This is the moving face of a guided air cylinder; users bolt tooling to it. Datum: underside z = 0, on the rod's axis.

- Piston rod: end at z = 1, 11.1 mm across, widening at 15° a side to 11.95 mm, with an M8 thread starting 6 mm inside. Fixed by a low-head M8 x 20 screw, head 13 x 5 mm.
- Guide rods at (-19,-19) and (19,19): M4 studs reach z = 8.5. Their nuts are 8 mm round and 5.5 mm high.
- Tooling: M5 at (-11.67,-11.67) and (11.67,11.67), 5 mm dowels at (11.67,-11.67) and (-11.67,11.67), a 17 mm centring ring 1 mm high. Nothing may stand above the face.
- A T50 key must reach screws below at (19,-19) and (-19,19).

Room: 60 mm square, up to z = 19. Load: 54 kg, 1 N m of twist, and 4 kN each way at the stops for the cylinder's life. 10,000 a year.

The reversing 4 kN at the centre governs. The plate is a 12 mm slice of 6061-T6 profile, 54.5 mm square. Every through hole is milled from the tooling side in one clamping, so dowels and centring agree; then it is anodised.

The screw's recess is also the 17 mm centring seat. At 6.3 mm deep it sinks the head by 1.3 mm and leaves a 5.7 mm floor. Shear at the edge of the rod's socket, where 4.7 mm is left, is 4,000 / (π · 11.6 · 4.7) = 23 MPa. Bending is worse, and sets the plate's thickness. For a 10 mm plate, whose floor would be 3.7 mm, I estimate 85 to 93 MPa alternating, and only with the 1.5 mm radius at the floor. The fatigue limit is about 97 for bare, polished metal; anodising can take a tenth or more off, which leaves 87 or less. So that floor is too weak for the cylinder's life. In the 12 mm plate the stress is about 93 · (3.7 / 5.7)² = 39 MPa, and the screw still has 9 mm of thread in the rod. This must be tested. The radius leaves 14 mm flat for the 13 mm head.

Below, an 11.6 mm socket, 1 mm deep, centres on the rod's nose. The guide rods' nuts sit in 8.2 mm seats, 8.3 mm deep to suit the studs, and end 2.8 mm under the face. Two 9 mm holes pass the key.

CAD program (build123d, mm):

```python
"""Yoke plate."""

from math import cos, radians, sqrt, tan
from build123d import *

BODY_SIZE = 54.5
SIDE_FLAT = 17  # the left and right sides are flat this far from the middle, then curve in
SIDE_R = 22
CORNER_R = 1.5
EDGE_BREAK = 0.25
HOLE_SQUARE = 38  # ISO 21287, size TG
SLOT_PITCH = 15
SLOT_FLOOR = 22
NOTCH_MOUTH = 5.8  # in caps and yoke, which are slices of one profile
SLOT_LIP = 1.9
SLOT_UNDERCUT = 0.6
SLOT_R = 0.5
SLOT_FLOOR_R = 0.8
YOKE_T = 12  # leaves a floor of 5.7 under the yoke screw's head; 3.7 would tire
LEAD_IN = 0.3
DRILL_POINT = 140
YOKE_RECESS_D = 17
YOKE_RECESS_DEPTH = 6.3
YOKE_RECESS_CHAMFER = 0.4
YOKE_RECESS_R = 1.5  # at its floor, which the payload bends to and fro at the stops; it ends clear of the screw's head
YOKE_SCREW_HOLE_D = 8.4
ROD_SOCKET_D = 11.6  # centres on the rod's nose
ROD_SOCKET_DEPTH = 1
TOOL_CIRCLE = 33
TOOL_HOLE_D = 5  # two threads M5 and two dowel holes 5 H8
ACCESS_D = 9  # passes the T50 key
NUT_SEAT_D = 8.2
NUT_SEAT_DEPTH = 8.3  # leaves 3.7 under the nuts, to suit the studs' length
STUD_HOLE_D = 4.2
HOLE_CHAMFER = 0.2
HALF = HOLE_SQUARE / 2
RISING = [(-HALF, -HALF), (HALF, HALF)]  # guide rods; rear screws
FALLING = [(HALF, -HALF), (-HALF, HALF)]  # front screws
TOOL_XY = TOOL_CIRCLE / 2 * cos(radians(45))
TOOL_THREADS = [(-TOOL_XY, -TOOL_XY), (TOOL_XY, TOOL_XY)]
TOOL_DOWELS = [(TOOL_XY, -TOOL_XY), (-TOOL_XY, TOOL_XY)]
ON_BASE = (Align.CENTER, Align.CENTER, Align.MIN)
UNDERSIDE = Rot(180, 0, 0)


def point_length(d):
    """Length of a drill's point."""
    return d / 2 / tan(radians(DRILL_POINT / 2))


def half_section(points):
    """A closed half section (radius, height), to be revolved about Z."""
    with BuildSketch(Plane.XZ) as section:
        Polygon(*points, align=None)
    return section.sketch


def hole(*steps, lead=0, point=False):
    """A stepped hole down from z = 0: steps are (diameter, depth), with a chamfer at the mouth and a drill's point."""
    points, top = [(0, 0), (steps[0][0] / 2 + lead, 0)], lead
    for d, depth in steps:
        points += [(d / 2, -top), (d / 2, -depth)]
        top = depth
    points.append((0, -top - point * point_length(steps[-1][0])))
    with BuildPart() as tool:
        revolve(half_section(list(dict.fromkeys(points))), Axis.Z)
    return tool.part


def outline(mouth):
    """The section that barrel, caps and yoke share: flat at the ports and the back, curved in at the sides, six slots."""
    half = BODY_SIZE / 2
    corner = half - SIDE_R + sqrt(SIDE_R**2 - (half - SIDE_FLAT) ** 2)
    narrow, wide = mouth / 2, mouth / 2 + SLOT_UNDERCUT
    flank = [(half + 1, narrow), (half - SLOT_LIP, narrow), (half - SLOT_LIP - SLOT_UNDERCUT, wide), (SLOT_FLOOR, wide)]
    with BuildSketch() as section:
        with BuildLine():
            Line((-corner, -half), (corner, -half))
            RadiusArc((corner, -half), (half, -SIDE_FLAT), -SIDE_R)
            Line((half, -SIDE_FLAT), (half, SIDE_FLAT))
            RadiusArc((half, SIDE_FLAT), (corner, half), -SIDE_R)
            Line((corner, half), (-corner, half))
            RadiusArc((-corner, half), (-half, SIDE_FLAT), -SIDE_R)
            Line((-half, SIDE_FLAT), (-half, -SIDE_FLAT))
            RadiusArc((-half, -SIDE_FLAT), (-corner, -half), -SIDE_R)
        make_face()
        fillet([v for v in section.vertices() if abs(v.Y) > SIDE_FLAT + 1], CORNER_R)
        with Locations(*[Rot(0, 0, side) for side in (0, 90, 180)]), GridLocations(0, SLOT_PITCH, 1, 2):
            Polygon(*flank, *[(x, -y) for x, y in reversed(flank)], align=None, mode=Mode.SUBTRACT)
        in_slots = [v for v in section.vertices() if min(abs(v.X), abs(v.Y)) < SIDE_FLAT - 1]
        floor = [v for v in in_slots if max(abs(v.X), abs(v.Y)) < SLOT_FLOOR + 0.1]
        fillet([v for v in in_slots if v not in floor], SLOT_R)
        fillet([v for v in section.vertices() if max(abs(v.X), abs(v.Y)) < SLOT_FLOOR + 0.1], SLOT_FLOOR_R)
    return section.sketch


with BuildPart() as yoke:
    extrude(outline(NOTCH_MOUTH), YOKE_T)
    chamfer(yoke.edges().filter_by(Plane.XY), EDGE_BREAK)
    with Locations((0, 0, YOKE_T)):
        add(hole((YOKE_RECESS_D, YOKE_RECESS_DEPTH), (YOKE_SCREW_HOLE_D, YOKE_T), lead=YOKE_RECESS_CHAMFER), mode=Mode.SUBTRACT)
        with Locations(*RISING):
            add(hole((NUT_SEAT_D, NUT_SEAT_DEPTH), (STUD_HOLE_D, YOKE_T), lead=HOLE_CHAMFER), mode=Mode.SUBTRACT)
        with Locations(*FALLING):
            add(hole((ACCESS_D, YOKE_T), lead=HOLE_CHAMFER), mode=Mode.SUBTRACT)
        with Locations(*TOOL_THREADS):
            add(hole((TOOL_HOLE_D, YOKE_T), lead=HOLE_CHAMFER), mode=Mode.SUBTRACT)
        with Locations(*TOOL_DOWELS):
            add(hole((TOOL_HOLE_D, YOKE_T), lead=LEAD_IN), mode=Mode.SUBTRACT)
    recess_floor = yoke.faces().filter_by(Plane.XY).sort_by_distance((0, 0, YOKE_T - YOKE_RECESS_DEPTH))[0]
    fillet(recess_floor.outer_wire().edges(), YOKE_RECESS_R)
    with Locations(UNDERSIDE):
        add(hole((ROD_SOCKET_D, ROD_SOCKET_DEPTH), lead=LEAD_IN), mode=Mode.SUBTRACT)
    with Locations(*[(x, y, 0) for x, y in RISING]):
        Cone(STUD_HOLE_D / 2 + LEAD_IN, STUD_HOLE_D / 2, LEAD_IN, align=ON_BASE, mode=Mode.SUBTRACT)

result = yoke.part
```
